A press handle swings 85° on this pin, several hundred times a day, and loads it with up to 4.4 kN at the middle. The handle's hub is 30 mm wide and has a 10 mm bush, 12 mm long, flush with each end; 10 mm bores in two frame cheeks support the pin from 15.25 mm either side of the middle out to 46.7 mm, where the cheeks' outer faces splay by 6°, wider toward the bottom. It must not wander sideways, yet must come out with hand tools; 400 a year are needed.

Each bush loads the pin with 2.2 kN about 9 mm from the middle, and the cheek takes it up about 18 mm from the middle. That bends the pin with 2.2 kN × 9 mm = 20 Nm, or about 200 MPa, which plain C45 stands. Ground bar at 9.975 mm runs in the bushes as bought, so only the ends are machined.

A 1 mm E-clip at each end holds the pin and pulls off with pliers. Its groove is 8 mm in diameter and 1.05 mm wide, outside the loaded length. The clip is 16 mm across and the cheek is widest at the clip's lower edge, 47.5 mm from the middle, so the groove starts at 48.5 mm and leaves 1 mm there. Six millimetres of pin beyond that point make it 109 mm long. The ends have 0.5 mm chamfers to enter the bushes. Each end has this one groove only. A second, shallower one outside the clip, 9 mm in diameter, would serve nothing and invite a mistake: the clip needs an 8 mm groove, so one pushed on there would not seat and could spring off, which would free the pin.

The model, in OpenSCAD:

```openscad
// Handle pin.

$fn = 96;

SHOULDER_Z = 57;
TOWER_HALF = 66;
TOWER_LEAN = 6;
HANDLE_AT = [218, 241];
PIN_D = 10;  // the pins are f7
PIN_PLAY = 0.025;
PIN_END = 6;
CHAMFER = 0.5;
CHEEK_PLAY = 1;
CLIP_D = 16;
GROOVE_D = 8;
GROOVE_W = 1.05;
eps = 0.01;

function cheek_x(z) = TOWER_HALF - (z - SHOULDER_Z) * tan(TOWER_LEAN);

// rounded to 0.1 mm
grip = round(10 * (cheek_x(HANDLE_AT[1] - CLIP_D / 2) + CHEEK_PLAY)) / 10;

module pin() {
    d = PIN_D - PIN_PLAY;
    length = 2 * (grip + PIN_END);
    hull() {
        cylinder(d = d, h = length - 2 * CHAMFER, center = true);
        cylinder(d = d - 2 * CHAMFER, h = length, center = true);
    }
}

module groove() {
    difference() {
        cylinder(r = PIN_D, h = GROOVE_W, center = true);
        cylinder(d = GROOVE_D, h = GROOVE_W + 2 * eps, center = true);
    }
}

difference() {
    pin();
    for (s = [-1, 1])
        translate([0, 0, s * (grip + GROOVE_W / 2)])
            groove();
}
```
